- Bulkhead in the rear of a robot's elbow. It holds an air valve manifold, a plug, a grommet and an earth point.
- Datum: elbow axis; y left, z up. The plate lies on the housing's rear face.
- Housing threads: M3 at y=±42.5, z=81 and 96.
- Manifold: 19 wide, centred y=11, from z=78 to 112.5, with fittings that face rearward. M3 at y=29, z=83 and 95.
- Snap-in plug: 12 x 27 body, centred y=-30.5, z=84.5.
- Grommet: for an Ø18 hole at y=-11.5, z=84.
- Earth screw: M4 at y=11, z=72, which must make contact.
- Room: z=66 to 101.5, y=±48.
- The manifold weighs 170 g and is shaken at up to 3 g, about 5 N.
- 500 a year, inside a closed housing.

Four things meet in one plane here, so a single flat plate locates them all. Laser cutting makes every opening in one pass, and only the M4 thread is added afterwards.

The load is 5 N, so strength does not set the thickness. I use 2.28 mm aluminium 5052 and leave it bare, because the earth screw needs clean metal. A nut behind backs up its short thread.

The blank is 93 mm wide and runs from z=67 to 101, just inside the room. The manifold is taller than that, so its fittings pass through a notch that is open at the top, 20 mm wide for a 19 mm body. The plug's opening is 12.2 x 27.2. It leaves strips of 2.9 mm above and 3.9 mm below.

CAD program (FreeCAD, mm):

```python
"""Valve plate, drawn flat as seen from the rear: x is the brief's -y, y is its z, and the face that lies on the housing is at z = 0."""

import FreeCAD as App
import Part
from FreeCAD import Vector

CLEAR = {3: 3.4, 4: 4.5, 5: 5.5, 6: 6.6}
MID_SHEET = 2.28
VALVE = (75, 17, 7.4)
MANIFOLD = (40, 19, 34.5)
MANIFOLD_Y = 11
MANIFOLD_Z = 78
GROMMET, GROMMET_AT = (15, 18, 21), (-11.5, 84)  # bore, groove and rim; y, z
WRIST_PLUG, WRIST_PLUG_AT, ELBOW_EARTH = (12, 27, 32), (-30.5, 84.5), (11, 72)


def slab(u0, u1, v0, v1, start, end):
    return Part.makeBox(u1 - u0, v1 - v0, end - start, Vector(u0, v0, start))


def round_corners(shape, r):
    """Fillets all the edges that run along z."""
    upright = [e for e in shape.Edges if e.BoundBox.ZLength > MID_SHEET / 2]
    return shape.makeFillet(r, upright)


VALVE_PLATE_SCREWS = [(y, z) for y in (-42.5, 42.5) for z in (81, 96)]
VALVE_SCREWS = [(MANIFOLD_Y + (MANIFOLD[1] + VALVE[1]) / 2, MANIFOLD_Z + z) for z in (5, 17)]
FITTINGS_U = [-MANIFOLD_Y + k * (MANIFOLD[1] + 1) / 2 for k in (1, -1)]  # the notch that lets the manifold's fittings through

sheet = slab(-46.5, 46.5, 67, 101, 0, MID_SHEET)
sheet = sheet.cut(slab(FITTINGS_U[1], FITTINGS_U[0], MANIFOLD_Z - 0.5, 102, -1, MID_SHEET + 1))
sheet = round_corners(sheet, 2)

rounds = [(-y, z, CLEAR[3]) for y, z in VALVE_PLATE_SCREWS + VALVE_SCREWS]
rounds.append((-GROMMET_AT[0], GROMMET_AT[1], GROMMET[1]))
rounds.append((-ELBOW_EARTH[0], ELBOW_EARTH[1], 4))
cutters = [Part.makeCylinder(d / 2, MID_SHEET + 2, Vector(u, v, -1)) for u, v, d in rounds]

w, h = WRIST_PLUG[0] + 0.2, WRIST_PLUG[1] + 0.2
u, v = -WRIST_PLUG_AT[0], WRIST_PLUG_AT[1]
opening = slab(u - w / 2, u + w / 2, v - h / 2, v + h / 2, -1, MID_SHEET + 1)
cutters.append(round_corners(opening, 0.5))

result = sheet.cut(cutters)
Part.show(result)
```
